A spring-steel strip, 45 mm wide and 0.15 mm thick, covers a module's frame. At each end of the carriage it has to be lifted, laid down again and wiped. Heights are from the frame's crown, on which the strip lies; lengths are from the carriage's end face. The crown is 57 mm wide; beside it the frame lies 3 mm lower.

- The carriage's channel is 47 mm wide, from 7.5 to 10.5 mm high. The strip enters it at 8 mm.
- The strip may not be bent tighter than a 35 mm radius.
- Two M3 threads in the end face at ±29.6 mm, 7.5 mm high, for cap screws with 5.5 mm heads.
- A felt, 46 x 14 x 4 mm, stands on the strip and is changed from above.
- A snap-on cap goes over it: 73.5 mm wide inside at the carriage, narrowing by 0.6 degrees a side, and 48 mm long. It hooks under the outer lower edges. Its roof is 14 mm high inside at the carriage and falls by 2 degrees outward; two ribs under it stand on this part's walls, 11.5 mm high.
- 2.5 m/s, chips, coolant. 6,000 a year.

The strip slides on this part all its life, so it is moulded in acetal.

The ramp follows the strip's way: a 40 mm radius at the top, then a 20 degree slope. It ends 24 mm out, and the strip spans the rest freely. A shoe across the part, 30 mm out and with its tip raised 1 mm, leads the strip back down to within 0.6 mm of the frame. Its heel is rounded to 40 mm: over a 20 mm heel, a strip pressed hard against it could bend 15 mm tighter than the 35 mm allowed. The shoe sits just far enough in for this rounding to end before the wall of the felt's pocket. The felt's pocket comes after it, so the felt wipes a strip that lies flat.

The underside is 0.6 mm above the crown, which clears the strip and gives the cap an edge to hook under. Two bays, open at the front, let a driver reach the screws through a 3 mm back wall.

Three pockets core the ramp from below to 2 mm walls, against sink marks; only the last 4 mm of its foot stay solid, about 3 mm thick, and may still sink a little. Nearly everything opens up or down with 1 degree of draft; a slide forms the flat back and the screw holes.

The part in build123d (millimetres):

```python
"""Deflector. x = 0 is the carriage's end face, with x outward; the frame's crown is at z = 81."""

import math
from build123d import *

CLEAR = {3: 3.4, 4: 4.5, 5: 5.5}
FRAME_W = 80
CROWN_Z = 81
STRIP_T = 0.15
LIFT, LIFT_ANGLE, LIFT_R, LIFT_START = 8, 20, 40, 3  # the strip's way through the carriage
WING_Z = 81.6
CHANNEL_W = 47
CAP_W = 77.5
CAP_TAPER = 0.6
CAP_WALL = 2
DRAFT, MOULD_R = 1, 0.8
CAP_PLAY = 0.25
DEFLECTOR_TOP, DEFLECTOR_WALL, DEFLECTOR_BACK, ROOT_R = 92.5, 2, 3, 1
DEFLECTOR_SCREW_Y = 29.6
DEFLECTOR_SCREW_Z = 88.5
RAMP_L, TIE_BAR_H = 24, 2.4
SHOE_X, SHOE_RISE, SHOE_H, SHOE_R = (30, 35), 1, 3, 40  # lays the strip down ahead of the felt; the heel's rounding ends just before the pocket's wall
FELT_X = 41
FELT_T = 4
FELT_R = 0.5
HALF_W = FRAME_W / 2
DEFLECTOR_W = CAP_W - 2 * (CAP_WALL + CAP_PLAY)
SIDES = (-1, 1)


def tan(degrees):
    return math.tan(math.radians(degrees))


def outline(corners):
    """A face through corners (u, v) or (u, v, radius)."""
    with BuildSketch() as face:
        with BuildLine():
            Polyline(*[c[:2] for c in corners], close=True)
        make_face()
        for radius in sorted({c[2] for c in corners if len(c) > 2}):
            spots = [c[:2] for c in corners if c[2:] == (radius,)]
            fillet([v for v in face.vertices() if any(math.dist((v.X, v.Y), s) < 1e-6 for s in spots)], radius)
    return face.sketch


def facing(point, normal):
    """A place on a face, with z out of the face."""
    return Plane(point, z_dir=normal).location


def strip_way():
    """The strip's underside from the carriage's end face outward: length of the straight slope between its two curves, and how far out it lands."""
    a = math.radians(LIFT_ANGLE)
    outer = LIFT_R + STRIP_T
    slant = (LIFT - (LIFT_R + outer) * (1 - math.cos(a))) / math.sin(a)
    landing = LIFT_START + (LIFT_R + outer) * math.sin(a) + slant * math.cos(a)
    return slant, landing


def strip_curves(above):
    """The two arcs of a line that lies so far above the strip's underside, each by three points."""
    turns = [math.radians(LIFT_ANGLE * k / 2) for k in range(3)]
    crest, trough, landing = LIFT_R + above, LIFT_R + STRIP_T - above, strip_way()[1]
    return ([(LIFT_START + crest * math.sin(t), CROWN_Z + LIFT - LIFT_R + crest * math.cos(t)) for t in turns],
            [(landing - trough * math.sin(t), CROWN_Z + LIFT_R + STRIP_T - trough * math.cos(t)) for t in reversed(turns)])


def drafted(x, y, z, taper=DRAFT, radius=0):
    """A block that narrows upward, or widens with a negative taper; x, y and z each from and to."""
    with BuildPart() as block:
        with BuildSketch(Plane.XY.offset(z[0])):
            with Locations((x[0], y[0])):
                Rectangle(x[1] - x[0], y[1] - y[0], align=Align.MIN)
        grow = -(z[1] - z[0]) * tan(taper)
        with BuildSketch(Plane.XY.offset(z[1])):
            with Locations((x[0] - grow, y[0] - grow)):
                Rectangle(x[1] - x[0] + 2 * grow, y[1] - y[0] + 2 * grow, align=Align.MIN)
        loft(ruled=True)
        if radius:
            fillet(block.edges().group_by(Axis.Z)[1], radius)
    return block.part


def under_strip(below):
    """The room under a line that follows the strip, so far below it, down to the deflector's underside."""
    crest = strip_curves(-below)[0]
    toe = (crest[2][0] + (crest[2][1] - WING_Z) / tan(LIFT_ANGLE), WING_Z)
    with BuildPart() as room:
        with BuildSketch(Plane.XZ):
            with BuildLine():
                Polyline(crest[0], (0, crest[0][1]), (0, WING_Z), toe, crest[2])
                ThreePointArc(*crest)
            make_face()
        extrude(amount=CHANNEL_W / 2 + DEFLECTOR_WALL / 2, both=True)
    return room.part


def ramp_hollows():
    """Three pockets core the ramp out from below."""
    wide = (CHANNEL_W - 2 * DEFLECTOR_WALL) / 3
    with BuildPart() as hollows:
        with GridLocations(0, wide + DEFLECTOR_WALL, 1, 3):
            add(drafted((DEFLECTOR_WALL, RAMP_L - 2 * DEFLECTOR_WALL), (-wide / 2, wide / 2), (WING_Z, DEFLECTOR_TOP), radius=1.5 * ROOT_R))
        add(under_strip(DEFLECTOR_WALL), mode=Mode.INTERSECT)
        roofs = hollows.faces().filter_by(lambda face: face.normal_at().Z > 0.5)
        walls = (hollows.faces() - roofs).edges()
        fillet([edge for edge in roofs.edges() if edge in walls], ROOT_R)
    return hollows.part


holes = True

wall, high, y = DEFLECTOR_WALL, (WING_Z, DEFLECTOR_TOP), CHANNEL_W / 2
front = FELT_X + FELT_T + wall
with BuildPart() as ramp:  # lifts the strip into the carriage
    add(under_strip(0))
    add(drafted((-wall, RAMP_L), (-HALF_W, HALF_W), high), mode=Mode.INTERSECT)
with BuildPart() as deflector:
    with BuildSketch(Plane.XY.offset(WING_Z)):  # narrows as the cap does, and centres it
        Polygon(*[(x, s * (DEFLECTOR_W / 2 - x * tan(CAP_TAPER))) for x, s in ((-wall, -1), (front, -1), (front, 1), (-wall, 1))], align=None)
    extrude(amount=DEFLECTOR_TOP - WING_Z, taper=DRAFT)
    fillet(deflector.edges().group_by(Axis.Z, tol_digits=2)[1], MOULD_R)
    split(bisect_by=Plane.YZ)  # the back lies flat on the carriage
    add(drafted((-wall, FELT_X - wall), (-y, y), high, -DRAFT, MOULD_R), mode=Mode.SUBTRACT)  # the strip's way
    add(drafted((FELT_X, FELT_X + FELT_T), (-y, y), high, -DRAFT, FELT_R), mode=Mode.SUBTRACT)  # felt pocket
    for s in SIDES:  # screw bays, open at the front for the driver
        bay = sorted((s * (y + wall), s * (DEFLECTOR_W / 2 - front * tan(CAP_TAPER) - wall)))
        add(drafted((DEFLECTOR_BACK, front - 2 * wall), bay, high, -DRAFT, MOULD_R), mode=Mode.SUBTRACT)
        with BuildSketch(Plane.YZ.offset(FELT_X)):
            floor, rim = [[(side + e * (z - WING_Z) * tan(DRAFT), z) for e, side in zip(SIDES, bay)] for z in (WING_Z + TIE_BAR_H, DEFLECTOR_TOP)]
            add(outline([(*corner, ROOT_R) for corner in floor] + rim[::-1]))
        extrude(amount=front - FELT_X, mode=Mode.SUBTRACT)
    with BuildSketch(Plane.XZ):  # shoe over the strip
        (tip, heel), bar = SHOE_X, FELT_X - wall
        add(outline([(tip, WING_Z + SHOE_RISE, MOULD_R), (heel, WING_Z, SHOE_R), (bar + wall / 2, WING_Z), (bar + wall / 2, DEFLECTOR_TOP - wall),
                     (bar + SHOE_H * tan(DRAFT), WING_Z + SHOE_H, ROOT_R), (tip, WING_Z + SHOE_H, MOULD_R)]))
    extrude(amount=y + wall / 2, both=True)
    add(ramp.part)
    slopes = deflector.faces().filter_by(lambda face: face.normal_at().Z > 0.5 and face.bounding_box().max.X < SHOE_X[0])
    fillet([edge for edge in slopes.edges() if abs(edge.center().Y) > y], ROOT_R)
    add(ramp_hollows(), mode=Mode.SUBTRACT)
    if holes:
        with Locations(*[facing((0, s * DEFLECTOR_SCREW_Y, DEFLECTOR_SCREW_Z), (-1, 0, 0)) for s in SIDES]):
            Hole(CLEAR[3] / 2, DEFLECTOR_BACK)

result = deflector.part
```
